Design the lower jaw of a toy dinosaur that opens 25 degrees by motor. A finger caught in it must feel only a light spring.

Datum: the hinge axis on the head's middle plane; x backward, y up, jaw closed.

- The skull's cheeks stand 22.2 mm to each side, each with a 4 mm hole on the hinge axis.
- Above the jaw a round cam, 14 mm across and 3 mm wide, turns about a shaft at (-16, 14). Its centre is 2.7 mm off that shaft. Stalled, it can push with about 41 N.
- A tension spring hangs from the skull at (-31, 21.5). It is 5.5 mm across, of 0.4 mm wire, and pulls with up to 1.9 N.
- A soft mouth liner is glued on at y = -11, with 2.55 mm pegs at x = -68 and -52.
- The snout above ends at x = -87.

150,000 a year, from moulds without side cores.

The cam may only push, so that the spring alone closes the mouth. I therefore put a blade on the jaw's middle plane, 1.8 mm thick at its top, and let the cam press down on it. Its top is round, with a radius of 10 mm about (-11.3, 0.5). As the cam turns, the distance from its shaft to that point changes by 5.4 mm, which opens the jaw by 28 degrees. The 3 degrees to spare cover play.

The jaw is an ABS trough with 1.6 mm walls, about 40 mm wide at the hinge and 42 mm at its widest, so it passes between the cheeks. Its pins are 3.75 mm across and run with 0.25 mm of play.

Behind each pin stands a round pad, 5.8 mm across, that grows from the wall out to 21.5 mm from the middle. Without it the pin would be too weak: the rim runs through its middle and the wall curves away behind it, so only about a third of its section would stand on the wall. If the mouth is held shut against the stalled cam, each pin carries about 18 N at the middle of its bearing, some 4 mm outside the wall; on a quarter circle, with a section modulus of 0.63 mm³, that would be about 114 N/mm², and ABS yields at about 40. On the pad, the pin's full section carries the 18 N only 2.4 mm from its root, and bears about 8 N/mm². The pad's lower half, which stands on the wall, has a section modulus of 4.7 mm³ and bears about 15 N/mm²; the wall below, over twice the pad's width, bears about 20. The pads clear the cheeks by 0.7 mm. They are no wider because the cam's gearbox comes down to 3.4 mm above the hinge axis, which leaves 0.5 mm.

The mould opens downward, and parts along the rim and through the middle of the pins and their pads. The spring's hook would be an undercut, so a small window in the floor lets steel reach up and form it from below.

Two hollow posts take the liner's pegs. Shallow grooves across the underside, 0.35 mm deep, look like seams.

The part in CadQuery (millimetres):

```python
"""Jaw. The cam presses its blade down, and only the spring pulls it shut."""

import math
import cadquery as cq

THIN = 1.6
DRAFT = 1.5
LEAD_IN = 0.3
CHEEK_Z = (22.2, 26.2, 30)
CAP_PEG = 4
JAW = [(-70, -12, -70, 12, 7, 3, 3, 0.5, 9), (-58, -15, -58, 15, 8.5, 3, 3, 0.5, 9), (-44, -18, -44, 18, 13, 3.2, 3.2, 0.5, 4), (-28, -21, -28, 21, 28, 4, 4, 0.5, -12.5),
       (-12, -21.6, -12, 21.6, 26, 4, 4, 0.5, -12.5), (-2, -21.6, -2, 21.6, 23, 4, 4, 0.5, -12.5)]
JAW_RIM = [(-100, -11), (-45, -11), (-38, -2), (-32, 7), (-27, 7), (-14, 2.4), (-4, 0), (3, 0), (30, -9)]
JAW_SEAMS = range(-64, -10, 9)
LINER_PEGS = [(-68, 0), (-52, 0)]
JAW_PAD = (-11.3, 0.5)
JAW_PAD_RADIUS = 10
JAW_HOOK = (-31, -3)
HINGE_PAD, HINGE_PAD_FACE = 5.8, 21.5  # the pad behind each pin: its diameter, and how far from the middle it reaches


def arch(ax, ay, bx, by, depth, na, nb, crest, base, lean, tip):
    """A section that stands on the line a to b at height base and rises by depth, highest at the fraction crest.
    na, nb: 2 is an ellipse, 6 nearly square. lean is the draft of its flanks, tip that of its plane."""
    a, b = cq.Vector(ax, ay, 0), cq.Vector(bx, by, 0)
    top, up, quarters = a + (b - a) * crest, cq.Vector(0, 0, 1) + (b - a).normalized().cross(cq.Vector(0, 0, tip)), []
    for foot, power in ((a, na), (b, nb)):
        q = power / (power - 1)
        reach = (math.cos(math.pi / 6) ** q + 0.5 ** q) ** (1 / q)
        flank, corner, draft = 2 * reach - math.sqrt(3), reach / (math.cos(math.pi / 6) + 0.5), min(lean * depth / (foot - top).Length, 0.4)
        quarters.append([top + (foot - top) * (run * (1 - draft * rise)) + up * (base + depth * rise) for run, rise in ((1, 0), (1, flank), (corner, corner), (flank, 1))])
    poles = quarters[0] + quarters[1][::-1]
    # the curve touches each inner side of its control polygon at the middle
    sides = [q - p for p, q in zip(poles, poles[1:])]
    points = [poles[0], *((p + q) * 0.5 for p, q in zip(poles[1:-1], poles[2:-1])), poles[-1]]
    tangents = [sides[0] * 2, *sides[1:-1], sides[-1] * 2]
    curve = cq.Edge.makeSpline(points, tangents=tangents, parameters=[float(k) for k in range(len(points))], scale=False)
    return cq.Wire.assembleEdges([curve, cq.Edge.makeLine(poles[-1], poles[0])])


def even(rows, count):
    """Rows at even steps, on curves that pass through the given ones without overshooting them."""
    steps = [math.hypot((math.dist(a[:2], b[:2]) + math.dist(a[2:4], b[2:4])) / 2, b[4] - a[4], b[8] - a[8]) for a, b in zip(rows, rows[1:])]
    rates = [[(v - u) / h for u, v in zip(a, b)] for a, b, h in zip(rows, rows[1:], steps)]
    slopes = [rates[0], *([2 * p * q / (p + q) if p * q > 0 else 0 for p, q in zip(a, b)] for a, b in zip(rates, rates[1:])), rates[-1]]
    out = []
    for i in range(count):
        s, k = i * sum(steps) / (count - 1), 0
        while k < len(steps) - 1 and s > steps[k]:
            s, k = s - steps[k], k + 1
        t, h = s / steps[k], steps[k]
        out.append([(1 + 2 * t) * (1 - t) ** 2 * a + t * (1 - t) ** 2 * h * p + t * t * (3 - 2 * t) * b + t * t * (t - 1) * h * q for a, b, p, q in zip(rows[k], rows[k + 1], slopes[k], slopes[k + 1])])
    return out


def slants(rows):
    """For each row: how much longer a way through the wall is at a, at b and at the crest than the wall is thick."""
    out = []
    for k, r in enumerate(rows):
        p, q = rows[max(k - 1, 0)], rows[min(k + 1, len(rows) - 1)]
        across = cq.Vector(r[2] - r[0], r[3] - r[1], 0).normalized()
        rails = [cq.Vector(q[i] - p[i], q[i + 1] - p[i + 1], 0) for i in (0, 2)]
        ahead = [max(abs(across.cross(v).z), 1e-6) for v in rails]
        out.append([*(min(v.Length / h, 4) for v, h in zip(rails, ahead)), min(math.hypot(1, (q[4] + q[8] - p[4] - p[8]) / (sum(ahead) / 2)), 4)])
    return out


def hull(rows, inset, start, end, count=14):
    """Half a smooth body, on z = 0, through rows. start, end: the lengths of the domes that close it.
    With inset: the room inside, which runs past the parting face."""
    rows, sink = even(rows, count), inset / 2
    moved = []
    for r, (sa, sb, sc) in zip(rows, slants(rows)):
        u, span = cq.Vector(r[2] - r[0], r[3] - r[1], 0).normalized() * inset, math.dist(r[:2], r[2:4])
        moved.append([r[0] + u.x * sa, r[1] + u.y * sa, r[2] - u.x * sb, r[3] - u.y * sb, r[4] - inset * sc + sink, r[5], r[6], (r[7] * span - inset * sa) / (span - inset * (sa + sb)), r[8] - sink])
    rows = moved
    for way, dome in ((1, start), (-1, end)):
        rows = rows[::way]
        r, s = rows[:2]
        out = cq.Vector(r[3] - r[1], r[0] - r[2], 0).normalized()
        ahead = out.dot(cq.Vector(r[0] + r[2] - s[0] - s[2], r[1] + r[3] - s[1] - s[3], 0)) / 2
        top = cq.Vector(r[0], r[1], 0) + cq.Vector(r[2] - r[0], r[3] - r[1], 0) * r[7]
        closing = min(max((math.dist(s[:2], s[2:4]) / math.dist(r[:2], r[2:4]) - 1) * (dome - inset) / abs(ahead), 0), 0.4)
        begun = closing / (1 - closing)  # the dome carries on the body's slope
        for f in (0.96, 0.87, 0.74, 0.56, 0.36, 0.14):
            rise = (dome - inset) * (math.sqrt(1 - f * f * (1 - begun ** 2)) - begun) / (1 - begun)
            a, b = (top + (cq.Vector(*p, 0) - top) * f + out * math.copysign(rise, ahead) for p in (r[:2], r[2:4]))
            rows = [[a.x, a.y, b.x, b.y, (r[4] - sink) * f + sink, *r[5:]], *rows]
        rows = rows[::way]
    rows = even(rows, count + 12)
    slope = math.tan(math.radians(DRAFT))
    tips = [math.copysign(slope, ahead) * (1 - 2 * k / (len(rows) - 1)) for k in range(len(rows))]
    return cq.Solid.makeLoft([arch(*r, slope * max(s[:2]), tip) for r, s, tip in zip(rows, slants(rows), tips)])


def rib(x0, x1, width, y0, y1, draft=0.7):
    """A block, width across in z, that has these sizes at y1, and widens by draft toward y0, below."""
    grow = 2 * (y1 - y0) * math.tan(math.radians(draft))
    return (
        cq.Workplane("XZ", origin=((x0 + x1) / 2, y1, 0))
        .rect(x1 - x0, width)
        .workplane(offset=y1 - y0)
        .rect(x1 - x0 + grow, width + grow)
        .loft(ruled=True)
    )


def post(x, z, d, y0, y1, draft=0.7):
    """A round post that is d across at y1, and widens by draft toward y0."""
    high = y1 - y0
    return cq.Solid.makeCone(d / 2 + high * math.tan(math.radians(draft)), d / 2, high, cq.Vector(x, y0, z), cq.Vector(0, 1, 0))


def jaw_form(inset):
    return cq.Workplane(obj=hull(JAW, inset, start=10, end=9)).rotate((0, 0, 0), (1, 0, 0), 90)


x, y = JAW_HOOK

# The way of the steel that forms the spring's hook, through the floor of the jaw.
hook_window = rib(x - 3.6, x + 1.5, 2.8, -21, y, 0.6).union(rib(x - 1.6, x + 1.4, 2.6, y - 1, y + 1, 0.6))

above_jaw_rim = (
    cq.Workplane("XY")
    .polyline([*JAW_RIM, (JAW_RIM[-1][0], 40), (JAW_RIM[0][0], 40)])
    .close()
    .extrude(60, both=True)
)

outline = [(x - 3.3, -20), (-4, -20), (-4, 8), (-15, 8), (-27, y + 3), (x - 3, y + 3)]
blade = (
    cq.Workplane("XY")
    .polyline(outline)
    .close()
    .extrude(2, both=True)
    .union(cq.Workplane("XY").center(*JAW_PAD).circle(JAW_PAD_RADIUS).extrude(2, both=True))
    .intersect(rib(-40, -5, 1.8, -21, 11, 0.6))
)  # the cam presses on its round top

pads = (
    cq.Workplane("XY", origin=(0, 0, 10))
    .circle(HINGE_PAD / 2)
    .extrude(HINGE_PAD_FACE - 10)
    .mirror("XY", union=True)
)  # the hollow cuts them back to the wall's inside

seams = cq.Workplane("XY")
for seam in JAW_SEAMS:
    seams = seams.add(rib(seam - 0.6, seam + 0.6, 60, -30, 15))
seams = seams.combine().cut(jaw_form(0.35))

room = jaw_form(THIN).cut(blade)
for px, pz in LINER_PEGS:
    room = room.cut(post(px, pz, 5.4, -20, JAW_RIM[0][1] - 0.2))

pins = (
    cq.Workplane("XY", origin=(0, 0, 19.6))
    .circle((CAP_PEG - 0.25) / 2)
    .extrude(CHEEK_Z[0] + 3.4 - 19.6)
    .faces(">Z")
    .chamfer(LEAD_IN)
    .mirror("XY", union=True)
)

liner_holes = cq.Workplane("XZ").pushPoints(LINER_PEGS).circle(2.6 / 2).extrude(14.15)

result = (
    jaw_form(0)
    .cut(seams)
    .union(pads)
    .cut(room)
    .cut(above_jaw_rim.cut(blade).cut(pads))
    .cut(hook_window)
    .union(pins)
    .cut(liner_holes)
)
```
